One cover must fit both left- and right-handed arms of a folding drone: 240,000 a year. It closes the arm from below and carries the landing foot and the light.

Datum: hinge axis, x toward the motor, z above ground, mm. The arm's rim is at z 28, 15.6 wide with round ends about x 0 and x 48.5, and a motor pod of radius 10.8 at x 48.5. Screws of 1.4 x 5 enter it at (14, 0) and (49.5, ±8.1). The hinge post is 5 across, and its collar supports the cover at z 23.5. A spring, 3.4 outside and 2.2 inside, stands at x 6.5 and presses down with 19 N; its lower end is at z 24.6. A lens of 13 x 4.8 with round ends shows through at x 26, and its 16.4 x 7 flange rests inside. Air from the motor must get out nearby.

In a bad landing one foot takes the whole weight, 1.6 N.

Symmetry about the arm's long axis is what lets one mould serve both hands, so screws, vents and lens slot all mirror across it.

The cover is a tray 4.5 mm deep with a 1.1 mm floor, injection moulded in ABS. The leg grows from the floor at x 51.5, just outside the motor's axis. It tapers from 8 x 8.4 mm at the top to 5 x 6.6 at the ground. A long core hollows it to about the same wall, so it neither sinks nor adds much mass. Even the foot has some 20 mm² of section, so 1.6 N is about 0.08 MPa.

A short cone centres the spring on the floor. The lens drops into a slot 0.2 mm larger all told, and its flange cannot follow. Six slots beside it let the air out. The screw heads sit in deep counterbores with 1.2 mm of plastic above them. Two lips, 0.7 mm high, find the inside of the arm's walls.

The part in CadQuery (millimetres):

```python
"""Arm cover."""

import math
import cadquery as cq

WALL = 1.0
DRAFT = 1.5
PIN_DRAFT = 0.6  # on posts, ribs and cores
PLAY = 0.2
ARM_LOW = 23.5
ARM_SEAM = 28
ARM_L = 48.5
ARM_R = 7.8
UNDER_EDGE = 0.7  # chamfer round the underside
POST_D = 5
DETENT_R = 6.5
SPRING_D = 3.4
SPRING_WIRE = 0.6
POD_R = 10.8
COVER_WALL = 1.1
SPRING_Z = ARM_LOW + COVER_WALL
COVER_VENT, COVER_VENT_PITCH = (3.4, 1.1), (6, 9.4)  # beside the light
LEG_X, LEG_TOP, LEG_FOOT = 51.5, (8, 8.4), (5, 6.6)
LIGHT_X = 26
LENS_L = 13
LENS_W = 4.8
COVER_SCREWS = [(14, 0), (ARM_L + 1, 8.1), (ARM_L + 1, -8.1)]
COVER_SCREW_Z = 26.8
SMALL_HOLE = 1.6
SMALL_BORE = 3.1


def slope(angle):
    return math.tan(math.radians(angle))


def level(z):
    return cq.Workplane("XY", origin=(0, 0, z))


def pins(d, low, high):
    """Round posts or cores at the screws, of diameter d at the top and wider below."""
    height = high - low
    foot = d / 2 + height * slope(PIN_DRAFT)
    return level(low).pushPoints(COVER_SCREWS).circle(foot).extrude(height, taper=PIN_DRAFT)


def dish(wall=0):
    """A drafted tray with a chamfered edge. With wall: the room in it, which runs out past the rim."""
    lean = slope(DRAFT)
    past = 0.4 + wall if wall else 0
    knee = UNDER_EDGE + wall * slope(22.5)
    side = wall + (ARM_SEAM - ARM_LOW - knee) * lean
    levels = [
        (ARM_LOW + wall, side + knee - wall),
        (ARM_LOW + knee, side),
        (ARM_SEAM + past, wall - past * lean),
    ]
    beam = [
        level(z).center(ARM_L / 2, 0).slot2D(ARM_L + 2 * (ARM_R - inset), 2 * (ARM_R - inset)).val()
        for z, inset in levels
    ]
    pod = [level(z).center(ARM_L, 0).circle(POD_R - inset).val() for z, inset in levels]
    return cq.Workplane(obj=cq.Solid.makeLoft(beam, True)).union(
        cq.Workplane(obj=cq.Solid.makeLoft(pod, True))
    )


def cover_skin(wall=0):
    foot, top = (
        cq.Sketch().rect(length - 2 * wall, width - 2 * wall).vertices().fillet(2 - wall)
        for length, width in (LEG_FOOT, LEG_TOP)
    )
    leg = (
        cq.Workplane("XY", origin=(LEG_X, 0, 1.3 * wall))
        .placeSketch(foot, top.moved(cq.Location((0, 0, ARM_LOW + 0.1))))
        .loft()
    )
    if not wall:
        leg = leg.faces("<Z").edges().chamfer(0.5)
    return dish(wall).union(leg)


def make_arm_cover():
    """Closes the arm from below and carries the leg and the light."""
    height = ARM_SEAM - ARM_LOW
    spread = 2 * height * slope(PIN_DRAFT)
    ribs = (
        level(ARM_LOW)
        .pushPoints([(LIGHT_X, ARM_R), (LIGHT_X, -ARM_R)])
        .rect(5 + spread, 4.3 + spread)
        .extrude(height, taper=PIN_DRAFT)
    )
    inside = (
        pins(SMALL_BORE + 2 * WALL + PLAY, ARM_LOW, ARM_SEAM)
        .union(ribs)
        .intersect(cover_skin(WALL * 0.7))
    )
    # centres the spring
    spring_pin = (
        level(SPRING_Z)
        .center(DETENT_R, 0)
        .circle((SPRING_D - 2 * SPRING_WIRE - PLAY) / 2)
        .extrude(1.2, taper=15)
    )
    lips = (
        level(ARM_SEAM)
        .pushPoints([(LIGHT_X, ARM_R - 1.65), (LIGHT_X, 1.65 - ARM_R)])
        .rect(5, WALL)
        .extrude(0.7)
    )
    screw_holes = level(ARM_LOW).pushPoints(COVER_SCREWS).circle(SMALL_HOLE / 2).extrude(height)
    openings = (
        level(ARM_LOW)
        .circle(POST_D / 2 + PLAY)
        .center(LIGHT_X, 0)
        .slot2D(LENS_L + PLAY, LENS_W + PLAY)
        .rarray(*COVER_VENT_PITCH, 3, 2)
        .slot2D(*COVER_VENT)
        .extrude(COVER_WALL)
    )
    return (
        cover_skin()
        .cut(cover_skin(COVER_WALL))
        .union(inside)
        .union(spring_pin)
        .union(lips)
        .cut(pins(SMALL_BORE, ARM_LOW - 1, COVER_SCREW_Z))
        .cut(screw_holes)
        .cut(openings)
    )


result = make_arm_cover()
```
